In a 1.5 hp motor the drive-end bearing holds the shaft endwise, and this part clamps the bearing's outer ring into its pocket against 400 N of thrust toward the rotor. The datum is the ring's rear face, 52 mm outside and 43.4 mm inside: the inner ring, 33.6 mm across, is flush with it, a 32 mm shaft runs through at 1,750 rpm, the end shield's hub stops 0.2 mm short of it, and two M4 screws, 31 mm to either side of the axis, come through the shield and end 5.5 mm beyond it. Nobody can hold a nut inside once the shield is on, and 20,000 are needed a year.

With no access for nuts, the cap has to be its own nut. It is stamped from 3 mm DC01 and zinc-plated, and its two tapped holes give 3 / 0.7 = 4.3 turns of M4 thread.

Thickness also follows from bending. Each screw holds 200 N at 31 mm, while half the ring pushes back at a mean of about 15.2 mm. The section through the bore is 26 mm wide, so it sees 200 × 15.8 / (26 × 3² / 6) = 81 MPa. A 2 mm sheet would reach 182 MPa, over the 140 MPa that DC01 can be counted on to bear.

That is the thrust alone, and tightening bends the cap harder. At a usual 1.5 N·m an M4 screw pulls 1.5 / (0.2 × 0.004) = 1,875 N, and even with the ring pushing back only at its edge, 5 mm from the screw, the section sees 1,875 × 5 / (26 × 3² / 6) = 240 MPa. So the 3 mm cap yields and takes a small set, which the hub limits by stopping it after 0.2 mm. Fully yielded, the section still carries 140 × 26 × 3² / 4 = 8,190 N·mm, which is 8,190 / 15.8 = 518 N at each screw against the 200 N of thrust. A 2 mm sheet would keep only 230 N.

Only the outer ring may be touched. The middle is therefore dished 1 mm away from the bearing, over 43 mm at the face, and the 34 mm bore leaves 1 mm round the shaft. The outline is 76 × 60 mm with 20 mm corners, enough to cover the whole ring and leave 5 mm of metal outside each screw hole.

CAD program (build123d, mm):

```python
"""Bearing cap. Clamps the front outer ring into its pocket. Dished clear of the inner ring; z runs from the bearing toward the rotor."""

from build123d import *

CLAMP_R = 31
CLAMP_ANGLES = (90, 270)
CAP_SHEET, CAP_SIZE, CAP_CORNER, CAP_BORE, CAP_DISH, CAP_RISE = 3, (76, 60), 20, 34, 41, 1
SCREW_D = 4
UP = (Align.CENTER, Align.CENTER, Align.MIN)

top = CAP_DISH / 2
with BuildPart() as cap:
    with BuildSketch():
        RectangleRounded(*CAP_SIZE, CAP_CORNER)
    extrude(amount=CAP_SHEET)
    with Locations((0, 0, CAP_SHEET)):
        Cone(top + CAP_RISE, top, CAP_RISE, align=UP)
    Cone(top + CAP_RISE, top, CAP_RISE, align=UP, mode=Mode.SUBTRACT)
    Hole(CAP_BORE / 2)
    with PolarLocations(CLAMP_R, len(CLAMP_ANGLES)):
        Hole(SCREW_D / 2)

result = cap.part
```
